The press ram strikes this part with 200 kN, up to 300 times a minute, and it passes the blow to a driver below; 1,000 a year. Heights are from its underside. The driver's top is a 55.97 mm register, 3 mm high, held by four M4 screws at radius 18.5, 65° and 115° to each side of the latch's stem, that reach 6 mm up. A spring plate with a 60 mm bore pushes up against the underside with up to 6.05 kN. An 18.3 mm stem passes through the centre to height 13.5, sealed by an O-ring of 18 x 3.5 mm. A latch lies on the underside: a plate 24 mm wide and 3 mm thick, from 18 mm behind the axis to 15.5 mm ahead, then a 12 mm stem out to radius 38, where it is 6.5 mm high from radius 31. It slides 2 mm backward against a spring 3 mm across and 9 mm long.

Repeated blows call for S7, turned, milled, tapped, hardened and ground. The head is 71 mm across, which overlaps the spring plate's bore by 5.5 mm except at the latch's channel, and 14 mm high, so the stem stays 0.5 mm below the ram.

The ram meets a land 45.5 mm across, raised 0.3 mm. Less the seal's recess that is about 1,140 mm², or 175 MPa. The latch's channel below it is only 3.2 mm high. The 6.7 mm high room for the thumb piece starts at radius 25, outside the struck land.

The channel has round corners for the cutter and leaves 2 mm behind the latch, which ends its travel. A narrow slot behind holds the spring.

A lip 2 mm deep centres the head on the driver. The O-ring's recess is 24.2 mm across, which squeezes the cord by 16%, with a small taper at its mouth for fitting.

The part in FreeCAD (millimetres):

```python
"""Head."""

import math

import FreeCAD as App
import Part
from FreeCAD import Vector

PLAY = 0.2
EDGE = 0.5
PITCH = {3: 0.5, 4: 0.7, 5: 0.8, 12: 1.75, 14: 2}  # ISO metric coarse
DRIVER_D = 60
REGISTER_D, LIP_H = 56, 2  # a lip under the head centres it on the driver
HEAD_D, HEAD_H, HEAD_RIM, HEAD_TOP_D = 71, 14, 12, 62
STRIKE_D, STRIKE_H = 45.5, 0.3
GLAND_D = 24.2
GLAND_H = 3.9
SEAL_LEAD, SEAL_LEAD_H = 0.3, 0.9  # lead-in for the O-ring at the gland's mouth
HEAD_SCREW = 4
HEAD_TAP = 7.2
HEAD_SCREW_R, HEAD_SCREW_ANGLES = 18.5, (65, 115, 245, 295)
STEM_D = 18.5
LATCH_W, LATCH_T, LATCH_TAIL, LATCH_FRONT, LATCH_FILLET, LATCH_TRAVEL = 24, 3, 18, 15.5, 6, 2
THUMB_W = 12
THUMB_H = 6.5
THUMB_ROOM_R = 25
THUMB_CORNER = 3.5
THUMB_TIP_R = HEAD_D / 2 + LATCH_TRAVEL + EDGE  # pushed home, the button still stands proud of the head
CHANNEL_H, LATCH_SPRING_R = LATCH_T + PLAY, 27  # the spring lies behind the latch's tail
SPRING_ROOM_W, SPRING_ROOM_CORNER = 4.6, 1.1


def polar(r, angles):
    return [Vector(r * math.cos(math.radians(a)), r * math.sin(math.radians(a)), 0) for a in angles]


def rounded_box(x, length, width, corner, low, high):
    """A box outward from x, centred across it, with its upright edges rounded."""
    box = Part.makeBox(length, width, high - low, Vector(x, -width / 2, low))
    return box.makeFillet(corner, [e for e in box.Edges if e.BoundBox.ZLength > (high - low) / 2])


def tapped_hole(size, depth):
    """A blind thread, drilled two pitches deeper."""
    thread = Part.makeCylinder(size / 2, depth)
    drill = Part.makeCylinder((size - PITCH[size]) / 2, depth + 2 * PITCH[size])
    return thread.fuse(drill)


def latch_outline(play=0, travel=0):
    """The latch's eye and stem or, with play and travel, its channel."""
    r, w = (LATCH_W + play) / 2, (THUMB_W + play) / 2
    tail = r - LATCH_TAIL - travel
    front = Vector(LATCH_FRONT - LATCH_W / 2 + play, 0, 0)
    tip = THUMB_TIP_R + 1

    # the fillet touches the round eye at this angle, and the straight stem
    a = math.degrees(math.asin((w + LATCH_FILLET) / (r + LATCH_FILLET)))
    centre = front + polar(r + LATCH_FILLET, [a])[0]
    eye = [front + p for p in polar(r, (90, (90 + a) / 2, a))]
    corner = [centre + p for p in polar(LATCH_FILLET, (180 + a, 225 + a / 2, 270))]

    half = [
        Part.makeLine(Vector(tail, r, 0), eye[0]),
        Part.Arc(*eye).toShape(),
        Part.Arc(*corner).toShape(),
        Part.makeLine(corner[-1], Vector(tip, w, 0)),
    ]
    end = Part.makeLine(Vector(tip, w, 0), Vector(tip, -w, 0))
    other_half = [e.mirror(Vector(0, 0, 0), Vector(0, 1, 0)) for e in reversed(half)]
    back = Part.Arc(Vector(tail, -r, 0), Vector(tail - r, 0, 0), Vector(tail, r, 0)).toShape()
    return Part.Face(Part.Wire(half + [end] + other_half + [back]))


land = HEAD_H - STRIKE_H
lip_r = (DRIVER_D - PLAY) / 2
profile = [
    (STEM_D / 2, 0),
    (REGISTER_D / 2, 0), (REGISTER_D / 2, -LIP_H), (lip_r, -LIP_H), (lip_r, 0),
    (HEAD_D / 2 - EDGE, 0), (HEAD_D / 2, EDGE), (HEAD_D / 2, HEAD_RIM), (HEAD_TOP_D / 2, land),
    (STRIKE_D / 2 + STRIKE_H, land), (STRIKE_D / 2, HEAD_H),
    (GLAND_D / 2 + SEAL_LEAD, HEAD_H), (GLAND_D / 2, HEAD_H - SEAL_LEAD_H),
    (GLAND_D / 2, HEAD_H - GLAND_H), (STEM_D / 2, HEAD_H - GLAND_H),
]
points = [Vector(x, 0, z) for x, z in profile]
head = Part.Face(Part.makePolygon(points + points[:1])).revolve(Vector(0, 0, 0), Vector(0, 0, 1), 360)

channel = latch_outline(PLAY, LATCH_TRAVEL).translated(Vector(0, 0, -CHANNEL_H))
head = head.cut(channel.extrude(Vector(0, 0, 2 * CHANNEL_H)))
head = head.cut(rounded_box(-LATCH_SPRING_R, LATCH_SPRING_R, SPRING_ROOM_W, SPRING_ROOM_CORNER,
                            -CHANNEL_H, CHANNEL_H))
head = head.cut(rounded_box(THUMB_ROOM_R, HEAD_D, THUMB_W + PLAY, THUMB_CORNER, 0, THUMB_H + PLAY))
for place in polar(HEAD_SCREW_R, HEAD_SCREW_ANGLES):
    head = head.cut(tapped_hole(HEAD_SCREW, HEAD_TAP).translated(place))

result = head.removeSplitter()
Part.show(result)
```
